Motor cables in our robot part at several places, and two of these each need a small holder for two panel sockets: a 4-way one for power and a 9-way one for the encoder.

- Both places offer a flat face with two M3 fixings, 12 apart. The sockets must stand square to that face, 12 in front of the line of fixings.
- The sockets snap into 2 mm panels. The 4-way needs a 12.1 mm square window, the 9-way 16.3 mm.
- Plugs come from the side where the fixings are and stand 21 out of the panel. Each latch is worked from one side of its plug.
- There is 60 mm of height above the face.

Plugging takes up to 30 N per plug. The air is dry; one of the places is an enclosed box. Two per robot, 1,000 a year.

Snap-in sockets fix the sheet at 2 mm, and an angle with one bend gives both the panel and its foot. It is laser-cut from DC01, bent and zinc plated.

The panel is 24 mm wide and 51 mm high, under the 60 mm available. The windows sit one above the other at heights of 19 and 38 mm, the smaller one below. They are turned so that the latches face sideways, where neither plug covers the other's latch. The lower window starts 13 mm above the face, which keeps its plug over the fixings' heads.

Pushing the upper plug bends the panel most beside the lower window, where 11.9 mm of width remain: 30 × 25 / (11.9 × 2² / 6) = 95 MPa. DC01 carries that.

The foot is 18 mm long, with two 3.4 mm holes.

CAD program (FreeCAD, mm):

```python
"""Plug bracket."""

import math
import FreeCAD as App
import Part
from FreeCAD import Vector

SIDES = (-1, 1)
CLEAR = {3: 3.4, 4: 4.5, 5: 5.5, 6: 6.6}  # ISO 273, medium


def pairs(points):
    """Each point and its image across x = 0."""
    return [(side * p[0], *p[1:]) for p in points for side in SIDES]


PLUG_FOOT_HOLES = pairs([(6, 12)])
SHEET_T = 2
POWER_PLUG, ENCODER_PLUG = 4, 9
CONTACTS, CONTACT_PITCH = {POWER_PLUG: (2, 2), ENCODER_PLUG: (3, 3)}, 4.2


def socket_halves(ways, grow=0):
    return [count * CONTACT_PITCH / 2 + 1.7 + grow for count in CONTACTS[ways]]


def cut_out(ways, x, z):
    """The window for a socket whose latch lies toward x."""
    b, a = socket_halves(ways, 0.15)
    return Part.makeBox(2 * a, SHEET_T + 2, 2 * b, Vector(x - a, -1, z - b))


PLUG_BRACKET_HALF, PLUG_BRACKET_H, PLUG_FOOT, PLUG_BRACKET_SOCKETS = 12, 51, 18, {POWER_PLUG: 19, ENCODER_PLUG: 38}


def fold(height, foot, thickness, start, end):
    """Extrudes a bent section along x."""
    inner, outer = thickness, 2 * thickness
    centre = outer

    def at(y, z):
        return Vector(start, y, z)

    def bend(radius):
        middle = centre - radius * math.sqrt(0.5)
        return Part.Arc(at(centre - radius, centre), at(middle, middle), at(centre, centre - radius)).toShape()

    section = Part.Wire([
        Part.makeLine(at(0, height), at(0, centre)),
        bend(outer),
        Part.makeLine(at(centre, 0), at(foot, 0)),
        Part.makeLine(at(foot, 0), at(foot, thickness)),
        Part.makeLine(at(foot, thickness), at(centre, thickness)),
        bend(inner),
        Part.makeLine(at(thickness, centre), at(thickness, height)),
        Part.makeLine(at(thickness, height), at(0, height)),
    ])
    return Part.Face(section).extrude(Vector(end - start, 0, 0))


bracket = fold(PLUG_BRACKET_H, PLUG_FOOT, SHEET_T, -PLUG_BRACKET_HALF, PLUG_BRACKET_HALF)
for ways, z in PLUG_BRACKET_SOCKETS.items():
    bracket = bracket.cut(cut_out(ways, 0, z))
for x, y in PLUG_FOOT_HOLES:
    bracket = bracket.cut(Part.makeCylinder(CLEAR[3] / 2, SHEET_T + 2, Vector(x, y, -1)))

result = bracket
Part.show(result)
```
